This is the inner of two upright side plates that hold a carriage's wheels and belt motor. Coordinates: y along the row, z above the glass.

- Flanged 8 x 22 x 7 mm bearings at y = -93 and 123, z = 31.5. Belt and wheel load one with about 260 N.
- M5 screws into blocks at y = 44, 70, 192 and 210, z = 41, and at y = -22, z = 31 and 47. 4 mm dowels at (-22, 39) and (201, 41).
- Bars passing below z = 19: 40 mm wide at y = 57, 32 mm at y = 201. Leads over the first need 18 mm of width up to z = 36.
- Motor, 36 mm across, at y = 15, z = 71.8 to 80.8. Its carrier is clamped by M4 screws at y = 0 and 30, z = 41.8; a screw head moves with it, 26 mm under its axis.
- A key must reach screws behind the plate: on the lower carriage at y = -65, -49, 151 and 167, z = 36, and on the upper one at y = -74, -58, 162 and 178, z = 23.

Room: y -120 to 218, z from 13. 400 a year.

Everything here is a hole or a notch in one plane, so the piece is laser cut from 5 mm 6061 plate, 330 x 42 mm. The laser isn't exact enough for fits, so the bearing seats are bored to 21.99 mm and the dowel holes reamed to 4.02 mm. Their mouths are chamfered on both faces, so bearings and dowels can enter from either, and one plate serves both carriages.

Between its chamfers a seat is 4.4 mm long and sees 260 / (22 x 4.4) = 2.7 MPa, so a 5 mm plate is ample there. It also gives the motor carrier's two M4 screws five millimetres of thread.

The lower edge is notched to 19.5 mm over both bars, with an 18 mm wide tunnel above the first for the leads. The upper edge has a shallow scoop that clears the motor at its lowest, and a 10 mm slot for the moving screw head.

Two windows, 31 mm high, let a key through to both carriages' screws. A third, 26 mm high, lies between them.

The upper carriage's screws set the size of these two. If they began at z = 25 like the third, those screws would lie 2 mm below their edge, hidden by the plate. So they reach down to z = 20, the front one starts at y = -77, and the rear one ends at y = 181. That leaves 5 mm beside the bearing seat.

The front bearing hangs on the strips below and above its window, 6 and 5 mm deep and 44 mm long. Were all 260 N upright, the lower strip would take 165 N and see 165 x 22 / 30 = 121 MPa in bending, about half the yield strength of 6061-T6.

The wheel and belt must be off for the key: the 60 mm tyre alone covers the screws at y = -65 and 151, 28 mm from its axle, and the upper carriage's at y = -74, 21 mm from it.

The part in CadQuery (millimetres):

```python
"""Inner plate, drawn flat: X is the brief's y, Y is its z, and the thickness runs along Z. Its windows let a key through to either carriage's screws in the outer plate."""

import math
import cadquery as cq

SIDES = 1, -1
LIP_Z = 1.5
BASE_TOP = 13
BASE_BACK = 217
BAR_T = 6
CROSS_Y, CROSS_WIDTH, TIE_Y, TIE_WIDTH = 57, 40, 201, 32
DUCT = (18, 4.6)
TUNNEL_HEIGHT = 17
BAR_TOP = BASE_TOP + BAR_T
PLATE_T = 5
PLATE_BOTTOM, PLATE_TOP, PLATE_R = 14, 56, 5
INNER_FRONT = -113
CLAMP_SCREW_Z = 41
CROSS_SCREW_Y = 13
TIE_SCREW_Y = 9
FRONT_BLOCK_Y = -22
FRONT_SCREW_Z = (31, 47)
DOWEL_HOLE_D = 4.02
DOWELS = [(FRONT_BLOCK_Y, sum(FRONT_SCREW_Z) / 2), (TIE_Y, CLAMP_SCREW_Z)]
WHEEL_D = 60
WHEELBASE = 216
MOTOR_Y = 15
BELT_LENGTH = 325
BEARING_D = 22
SEAT_D, LEAD_IN = BEARING_D - 0.01, 0.3  # 22 M7
PULLEY_TEETH = 18
BELT_PITCH = 5
TRAVEL_MOTOR = dict(d=36, pilot=14, circle=28, screw=3, gearbox=40, motor=48, cap=12)
SLIDE_DOWN = 6
SLIDE_FLOAT = 0.8
SLIDE_SCREW = (15, 36)
POSTS = [(16, -22), (16, 22), (-26, 0)]
BELT_CENTRES = (BELT_LENGTH - PULLEY_TEETH * BELT_PITCH) / 2
AXLE_Z = LIP_Z + WHEEL_D / 2
AXLE_Y = (MOTOR_Y - WHEELBASE / 2, MOTOR_Y + WHEELBASE / 2)
MOTOR_Z = AXLE_Z + math.sqrt(BELT_CENTRES**2 - (WHEELBASE / 2) ** 2)
CLEAR = {3: 3.4, 4: 4.5, 5: 5.5, 6: 6.6}


def patch(x0, x1, y0, y1, radius):
    """A rounded rectangle between its limits, as thick as the plate."""
    return (
        cq.Workplane("XY")
        .moveTo((x0 + x1) / 2, (y0 + y1) / 2)
        .rect(abs(x1 - x0), abs(y1 - y0))
        .extrude(PLATE_T)
        .edges("|Z")
        .fillet(radius)
    )


def mouths(part, d):
    """The edges of a part's bores of this diameter."""
    return part.edges("%CIRCLE").filter(lambda edge: abs(2 * edge.radius() - d) < 0.001)


BAR_SCREW_Y = [y + s * dy for y, dy in ((CROSS_Y, CROSS_SCREW_Y), (TIE_Y, TIE_SCREW_Y)) for s in SIDES]
PLATE_SCREWS = [*[(y, CLAMP_SCREW_Z) for y in BAR_SCREW_Y], *[(FRONT_BLOCK_Y, z) for z in FRONT_SCREW_Z]]
SLIDE_SCREWS = [(MOTOR_Y + s * SLIDE_SCREW[0], MOTOR_Z - SLIDE_SCREW[1]) for s in SIDES]


def side_plate(front):
    """What both side plates share. Two dowels bring their bearing seats in line."""
    return (
        patch(front, BASE_BACK, PLATE_BOTTOM, PLATE_TOP, PLATE_R)
        .pushPoints([(MOTOR_Y, MOTOR_Z - SLIDE_DOWN)])
        .circle(TRAVEL_MOTOR["d"] / 2 + SLIDE_FLOAT + 0.5)
        .cutBlind(PLATE_T)
        .cut(patch(CROSS_Y - CROSS_WIDTH / 2 - 2, CROSS_Y + CROSS_WIDTH / 2 + 2, 0, BAR_TOP + 0.5, 1))
        .cut(patch(CROSS_Y - DUCT[0] / 2, CROSS_Y + DUCT[0] / 2, 0, BAR_TOP + TUNNEL_HEIGHT, PLATE_R))
        .pushPoints([(y, AXLE_Z) for y in AXLE_Y])
        .circle(SEAT_D / 2)
        .cutBlind(PLATE_T)
        .pushPoints(PLATE_SCREWS)
        .circle(CLEAR[5] / 2)
        .cutBlind(PLATE_T)
        .pushPoints(DOWELS)
        .circle(DOWEL_HOLE_D / 2)
        .cutBlind(PLATE_T)
    )


plate = (
    side_plate(INNER_FRONT)
    .cut(patch(TIE_Y - TIE_WIDTH / 2 - 2, TIE_Y + TIE_WIDTH, 0, BAR_TOP + 0.5, 1))
    .pushPoints(SLIDE_SCREWS)
    .circle(2)
    .cutBlind(PLATE_T)
    .pushPoints([(MOTOR_Y, MOTOR_Z + POSTS[2][0])])  # room for the screw head that moves with the motor
    .slot2D(2 * SLIDE_DOWN + 2 * PLATE_R, 2 * PLATE_R, 90)
    .cutBlind(PLATE_T)
)
# The outer two windows reach lower, to the upper carriage's screws
for y0, y1, z0 in ((AXLE_Y[0] + 16, FRONT_BLOCK_Y - 11, BAR_TOP + 1), (CROSS_Y + 23, AXLE_Y[1] - 19, BAR_TOP + 6), (AXLE_Y[1] + 19, TIE_Y - 20, BAR_TOP + 1)):
    plate = plate.cut(patch(y0, y1, z0, PLATE_TOP - 5, PLATE_R))
plate = mouths(plate, SEAT_D).chamfer(LEAD_IN)
plate = mouths(plate, DOWEL_HOLE_D).chamfer(LEAD_IN)

result = plate
```
